Design the belly half of a 78 g indoor cat toy, 200,000 a year. Datum: the floor under the axle's middle; x rearward, y right, z up, in mm.

- Outside: the given egg, x −53.4 to 20.5, 40 wide, belly at z 2. The upper half meets it at z 17.5; its four 3.6 bosses, for 1.7 screws with 3.2 heads that mustn't show, end at (−33.2, ±4.8, 27.5) and (11.5, ±5, 22).
- Side panels fill openings from x −40.7 to 13, above z 6.4.
- Cell: 31.5 × 20 × 6, from x −29.5, underside z 4.7, on 0.5 tape.
- Gear housings, to y ±13.7: radius 5.8 round the axle; left also 5.6 round x −11, z 17.6.
- Two 1 mm boards stand across: rear faces x −26.2 and −36.9, resting at z 8.6 and 16.
- Castor: 1.8 pivot at x −47.8, thrust face z 11.4, sweeping 7.1 radius at z 4.

Load: 50 N over the nose.

The shell has to place everything inside it and carry 50 N at the castor. Injection-moulded ABS does both in one piece. The wall is 1.5 mm, but only 0.9 mm where the cell's rear corners are let into it, and ribs and towers draw vertically with 0.6° of draft.

Screws must stay out of sight, so four towers rise from the belly. Each has a 4.1 mm way for head and driver, a 1.3 mm floor under the boss and a shallow seat that centres it. A lip 1.2 mm high locates the upper half at nose and rump, where no panel interrupts the rim.

The castor's bore is 1.92 mm wide and 10 mm long, so the pivot leans by no more than 0.7°. A 2 mm rib ties its boss to the nose. The well below opens to 7.9 mm radius at the skin, clear of the sweep.

Ribs 1 mm thick flank the cell. They carry flared slots for the main board, and their taller parts are cut to the gear housings' outline as a cradle.

The part in CadQuery (millimetres):

```python
"""Lower shell."""

import math
import cadquery as cq

EGG_X, AXLE_Z = -14, 17.5
NOSE, RUMP, CROWN, KEEL, FLANK = 39.4, 34.5, 24, 15.5, 20  # from the egg's centre
FULLNESS = {"brow": 1.85, "back": 2.05, "chin": 2.5, "seat": 2.6, "across": 2.65}  # 2 is an ellipse
WALL = 1.5
DRAFT = 0.6
GAP = 0.1  # between mouldings that sit in each other
LIP_H, LIP_T = 1.2, 0.95  # the lower shell's locating lip
GATE_NOTCH = (5, 0.6)  # in the lower shell's rim at the rump, for the vestige of the upper shell's gate: width, depth
PANEL = [(-40.7, 17.1), (-39.6, 18.4), (-37, 19), (-33.7, 19.7), (-29.7, 21.4), (-26, 24), (-22.2, 27.7), (-18, 30.9), (-13, 32.8), (-8, 33.5), (-3.5, 33.4), (1.5, 32.4),
         (8, 28.6), (12, 23), (13, 17.5), (11.4, 12.4), (6, 8.2), (-1, 6.6), (-8, 6.4), (-18, 7.1), (-25.7, 8.4), (-31.9, 10.3), (-37, 13), (-39.9, 15.4)]  # x, z
PANEL_GATE_X, PANEL_GATE_ROOM = -10, 3.5  # the gate on a panel's foot, and the gap for its vestige in the rib behind it
ROLLER_X = -44.8
FORK_TOP = 9.7
TRAIL = 3
STEM_D = 3.2
STEM_TOP = 11.4
PIVOT_D = 1.8
PIVOT_BORE = 1.92
PIVOT_BOSS = 21.4
PIVOT_FLOAT = 0.3
PIVOT_X, PIVOT_L = ROLLER_X - TRAIL, PIVOT_BOSS - STEM_TOP + PIVOT_FLOAT
CASTOR_WELL = [(8.1, 0), (7.9, 4.6), (7.2, 6.7), (5.6, 8.3), (3.2, FORK_TOP + 0.4), (STEM_D / 2 + 0.25, FORK_TOP + 0.4), (STEM_D / 2 + 0.2, STEM_TOP)]  # radius, z
DRIVE_TILT = 27
MODULE, PINION_TEETH, WHEEL_TEETH, OUTPUT_TEETH = 0.3, 9, 27, 28  # 3 x 3 x 3.11 = 28:1
CENTRE_PLAY = 0.05
STAGE_ANGLES = (29, 24, 8)  # axle to second pin, to first pin, to motor
BOX_AXLE_R = 5.8
BOX_PIN_R = 5.6
BOX_PINION_R = 3.3
SCREW_CLEAR = 1.9
BOSS_D = 3.6
DRIVER_WAY = 4.1
TOWERS = [(x, side * y, top) for x, y, top in ((-33.2, 4.8, 27.5), (11.5, 5, 22)) for side in (-1, 1)]  # x, y, where the shells' bosses meet
TOWER_FLOOR = 1.3
CELL_W = 20
CELL_L = 31.5
CELL_EDGE = 1.5
CELL_X = -29.5
CELL_Z = 4.7
CELL_GUARD, TAPE = 4.5, 0.5  # the protection board's end, which doesn't swell
RIB_Y, RIB_T, RIB_TOP, LEAD_IN = 11.05, 1.0, 10.4, 0.5
BOARD_T = 1
BOARD_X = -26.2
BOARD_FOOT = 8.6
EYE_X = -36.9
EYE_SILL = 16
EYE_RIB_Y = 7.3


def toward(start, length, angle):
    return start[0] + length * math.cos(math.radians(angle)), start[1] + length * math.sin(math.radians(angle))


def centres(teeth):
    return MODULE * (teeth + PINION_TEETH) / 2 + CENTRE_PLAY


SECOND_PIN = toward((0, 0), centres(OUTPUT_TEETH), STAGE_ANGLES[0])
FIRST_PIN = toward(SECOND_PIN, centres(WHEEL_TEETH), STAGE_ANGLES[1])
MOTOR_AT = toward(FIRST_PIN, centres(WHEEL_TEETH), STAGE_ANGLES[2])
SIDES = {"left": -1, "right": 1}
DRIVE = {name: cq.Plane((0, 0, AXLE_Z), (-math.cos(math.radians(DRIVE_TILT)), 0, math.sin(math.radians(DRIVE_TILT))), (0, side, 0)) for name, side in SIDES.items()}
SLOPE = math.tan(math.radians(DRAFT))


def quarter(behind, above, depth):
    """Half length, half height and fullness of one quarter of the side outline."""
    name = ("back" if behind else "brow") if above else ("seat" if behind else "chin")
    return (RUMP if behind else NOSE) - depth, (CROWN if above else KEEL) - depth, FULLNESS[name]


def oval(angle, fullness):
    c, s = math.cos(math.radians(angle)), math.sin(math.radians(angle))
    r = (abs(c) ** fullness + abs(s) ** fullness) ** (-1 / fullness)
    return r * c, r * s


def egg(depth=0.0):
    """The skin, or what lies so deep under it: the side outline, lofted from flank to flank."""
    side = []
    for angle in range(-90, 270, 10):
        a, b, n = quarter(angle < 90, 0 < angle < 180, depth)
        c, s = oval(angle, n)
        side.append((a * c, b * s))
    sections = []
    for angle in range(-80, 81, 10):
        size, y = oval(angle, FULLNESS["across"])
        points = [cq.Vector(EGG_X + x * size, y * (FLANK - depth), AXLE_Z + z * size) for x, z in side]
        sections.append(cq.Wire.assembleEdges([cq.Edge.makeSpline(points, periodic=True)]))
    return cq.Solid.makeLoft(sections)


def waist(depth, z):
    """The egg's outline at the parting, laid at height z."""
    points = [oval(angle, FULLNESS["across"]) for angle in range(0, 360, 10)]
    points = [(EGG_X + c * ((RUMP if c > 0 else NOSE) - depth), s * (FLANK - depth)) for c, s in points]
    return cq.Workplane("XY", origin=(0, 0, z)).spline(points, periodic=True, makeWire=True)


def slab(x0, x1, y0, y1, z0, z1):
    return cq.Workplane("XY", origin=(x0, y0, z0)).box(x1 - x0, y1 - y0, z1 - z0, centered=False)


def post(x, y, d, tip, root):
    """A round post, or a core pin, of diameter d at its tip, drafted toward its root."""
    length = abs(root - tip)
    return cq.Solid.makeCone(d / 2, d / 2 + length * SLOPE, length, cq.Vector(x, y, tip), cq.Vector(0, 0, root - tip))


def rib(x0, x1, y0, y1, tip, root):
    """An upright rib, or a core blade, of that size at its tip, drafted toward its root."""
    length, width, more = abs(x1 - x0), abs(y1 - y0), 2 * abs(root - tip) * SLOPE
    return (
        cq.Workplane("XY", origin=((x0 + x1) / 2, (y0 + y1) / 2, tip))
        .rect(length, width)
        .workplane(offset=root - tip)
        .rect(length + more, width + more)
        .loft(ruled=True)
    )


def board_slot(x, floor, mouth, reach):
    """A slot for the board whose back is at x, reaching so far to either side. Its mouth is flared."""
    way, middle, half = math.copysign(1, mouth - floor), x - BOARD_T / 2, BOARD_T / 2 + GAP
    side = [(half, floor), (half, mouth - way * 1.5 * LEAD_IN), (half + LEAD_IN, mouth), (half + LEAD_IN, mouth + way)]
    points = [(middle + w, h) for w, h in side] + [(middle - w, h) for w, h in side[::-1]]
    return cq.Workplane("XZ", origin=(0, -reach, 0)).polyline(points).close().extrude(-2 * reach)


def belt(plane, circles, grow=0.0):
    """The outline, on a workplane, of a belt round circles (x, y, radius), given anticlockwise."""
    circles = [(x, y, r + grow) for x, y, r in circles]
    pairs = list(zip(circles, circles[1:] + circles[:1]))
    normals = [math.degrees(math.atan2(b[1] - a[1], b[0] - a[0]) - math.acos((a[2] - b[2]) / math.dist(a[:2], b[:2]))) for a, b in pairs]
    path = plane.moveTo(*toward(circles[0], circles[0][2], normals[0]))
    for (a, b), out, after in zip(pairs, normals, normals[1:] + normals[:1]):
        path = path.lineTo(*toward(b, b[2], out))
        path = path.threePointArc(*(toward(b, b[2], out + (after - out) % 360 * k) for k in (0.5, 1)))
    return path.close()


COVER_BELT = [(0, 0, BOX_AXLE_R), (*FIRST_PIN, BOX_PIN_R), (*MOTOR_AT, BOX_PINION_R), (*FIRST_PIN, BOX_PIN_R)]


def castor_well(grow):
    top = CASTOR_WELL[-1][1] + grow
    points = [(0, 0), *((r + grow, z + grow * (z > 0)) for r, z in CASTOR_WELL), (0, top)]
    return cq.Workplane("XZ", origin=(PIVOT_X, 0, 0)).polyline(points).close().revolve(360, (0, 0), (0, 1))


def gate_notch(start):
    """From x = start out through the rump. Its ends slope at 45 degrees."""
    half, floor = GATE_NOTCH[0] / 2, AXLE_Z - GATE_NOTCH[1]
    points = [(-half, floor), (half, floor), (half + 1, floor + 1), (-half - 1, floor + 1)]
    return cq.Workplane("YZ", origin=(start, 0, 0)).polyline(points).close().extrude(40)


ribs = cq.Workplane("XY")
for name, side in SIDES.items():
    y0, y1 = side * (RIB_Y - RIB_T / 2), side * (RIB_Y + RIB_T / 2)
    ribs = (
        ribs.union(rib(BOARD_X - BOARD_T - 1.3, 5.6, y0, y1, RIB_TOP, 1))  # side of the cell's pocket
        .union(rib(-14 if name == "left" else -5.6, 5.5, y0 + side * 0.02, y1 - side * 0.02, 14.4, RIB_TOP - 1))  # cradle of the drive
        .cut(belt(cq.Workplane(DRIVE[name]).workplane(offset=9), COVER_BELT, GAP).extrude(4))
        .union(rib(EYE_X - BOARD_T - 1.3, TOWERS[0][0] - 0.5, side * (EYE_RIB_Y - RIB_T / 2), side * (EYE_RIB_Y + RIB_T / 2), EYE_SILL + 3, 1))
    )
ribs = (
    ribs.cut(rib(PANEL_GATE_X - PANEL_GATE_ROOM / 2, PANEL_GATE_X + PANEL_GATE_ROOM / 2, -FLANK, FLANK, 0, AXLE_Z))
    .union(slab(CELL_X + CELL_GUARD + 1, CELL_X + CELL_L - 1, -6, 6, 1, CELL_Z - TAPE))  # flat for the foam tape
    .union(rib(CELL_X + CELL_L + 0.6, CELL_X + CELL_L + 1.6, -6, 6, CELL_Z + 3, 1))
    .cut(board_slot(BOARD_X, BOARD_FOOT, RIB_TOP, 13))
    .cut(board_slot(EYE_X, EYE_SILL, EYE_SILL + 3, 10))
)
for x, y, top in TOWERS:
    ribs = ribs.union(post(x, y, DRIVER_WAY + 2, top + 0.6, 1))
ribs = (
    ribs.union(castor_well(1.3))
    .union(post(PIVOT_X, 0, PIVOT_D + 2.2, PIVOT_BOSS, STEM_TOP + 0.5))
    .union(rib(EGG_X - NOSE + WALL + 0.6, PIVOT_X, -1, 1, AXLE_Z + 0.6, STEM_TOP - 1))  # ties the castor's bearing to the nose
    .intersect(egg(WALL / 2))
)

face, top, low = WALL + 0.15, AXLE_Z + LIP_H, AXLE_Z - 7
lip = (
    waist(1, low)
    .extrude(AXLE_Z - GAP - low)
    .union(waist(face, AXLE_Z - 1).extrude(LIP_H + 1))
    .cut(cq.Solid.makeLoft([waist(face + LIP_T + 0.15, low - 1).val(), waist(face + LIP_T, top + 1).val()], True))
    .cut(rib(min(PANEL)[0] - 3, max(PANEL)[0] + 1.8, -30, 30, 0, 30))
    .intersect(egg(WALL / 3))
)

# takes the cell's corners
bed = (
    slab(CELL_X - 0.3, CELL_X + CELL_L + 0.3, -CELL_W / 2 - 0.2, CELL_W / 2 + 0.2, CELL_Z - GAP, RIB_TOP)
    .faces("<Z")
    .edges("|X")
    .fillet(CELL_EDGE)
)

panels = cq.Workplane("XZ", origin=(0, -30, 0)).spline(PANEL[::-1], periodic=True, makeWire=True).extrude(-60)

shell = (
    cq.Workplane(obj=egg())
    .intersect(slab(-70, 40, -40, 40, -10, AXLE_Z))
    .cut(egg(WALL))
    .cut(panels)
    .cut(bed)
    .union(lip)
    .union(ribs)
    .cut(gate_notch(EGG_X + RUMP - WALL - GAP))
    .cut(castor_well(0))
    .copyWorkplane(cq.Workplane("XY", origin=(PIVOT_X, 0, PIVOT_BOSS)))
    .cskHole(PIVOT_BORE, PIVOT_BORE + 0.5, 60, PIVOT_L + 1)
)
for x, y, top in TOWERS:
    shell = (
        shell.cut(post(x, y, DRIVER_WAY, top - TOWER_FLOOR, 0))
        .copyWorkplane(cq.Workplane("XY", origin=(x, y, top + 0.6)))
        .cboreHole(SCREW_CLEAR, BOSS_D + 2 * GAP, 0.6, 3)
    )

result = shell
```
